In a gripper's finger, a steel rod slides up to 8 mm out of a spring-loaded barrel. The barrel's open end needs a closure that guides the rod, holds the spring and stops the rod at both ends of its travel.

The barrel is 12 mm across outside, and threaded M10 × 0.75 for 7 mm from its end face. The rod is 4.96 mm across. The spring, 6.4 mm inside and 8.9 outside, bears 5.5 mm below the barrel's end with 43 to 78 N. At full travel a 6.2 mm collar on the rod strikes the same face with up to 500 N. At rest, an eye on the rod sits 1.5 mm above the barrel's end. A knock on the finger presses the rod sideways with about 350 N. No oil can be relied on, and there is some dust. Quantity: 2,000 a year.

This is a bearing as much as a lid, so I make it of brass, which runs on a steel rod with little or no oil. The bore is 5 mm, leaving 0.04 mm of play, and it runs the full 7 mm length of the cap. The sideways knock then presses with 350 / (5 × 7) = 10 MPa.

The inner face carries the spring. With the bore's 0.3 mm chamfer, a ledge 0.3 mm wide remains under the collar, so 500 N press on 5.6 mm² with about 90 MPa. The eye rests on the outer face. Both stops are thus faces of one turned piece.

The thread is 4 mm long and ends in an 8.8 mm relief, 1.5 wide, so that the 12 mm rim seats squarely on the barrel. The rim is as wide as the barrel and 1.5 mm thick. Two flats, 11 mm apart, take a spanner. Thread and bore are cut in one chucking, which keeps the rod in line with the barrel.

CAD program (CadQuery, mm):

```python
"""Strut cap. z runs along the rod, outward from the pivot at the barrel's far end; the barrel's open end face is at z = 44.5."""

import cadquery as cq

LEAD_IN = 0.3  # chamfer of the bore's inner end and the rim's outer edge
INNER_L = 55
BARREL_D, BARREL_END, CAP_END = 12, 44.5, 46
CAP_THREAD = 10
CAP_DEPTH = 5.5
CAP_RELIEF = (8.8, 1.5)
CAP_FLATS = 11
PLUNGER_D = 5

relief, width = CAP_RELIEF
cap = (
    cq.Workplane("XY", origin=(0, 0, BARREL_END - CAP_DEPTH))
    .circle(CAP_THREAD / 2).extrude(CAP_DEPTH - width)
    .faces("<Z").edges().chamfer(0.5)
    .faces(">Z").workplane().circle(relief / 2).extrude(width)
    .faces(">Z").workplane().circle(BARREL_D / 2).extrude(CAP_END - BARREL_END)
    .faces(">Z").edges().chamfer(LEAD_IN)
    .faces(">Z").workplane().hole(PLUNGER_D)
    .faces("<Z").edges(cq.selectors.RadiusNthSelector(0)).chamfer(LEAD_IN)
    .intersect(cq.Workplane("XY").box(2 * BARREL_D, CAP_FLATS, 2 * INNER_L))
)

result = cap
```
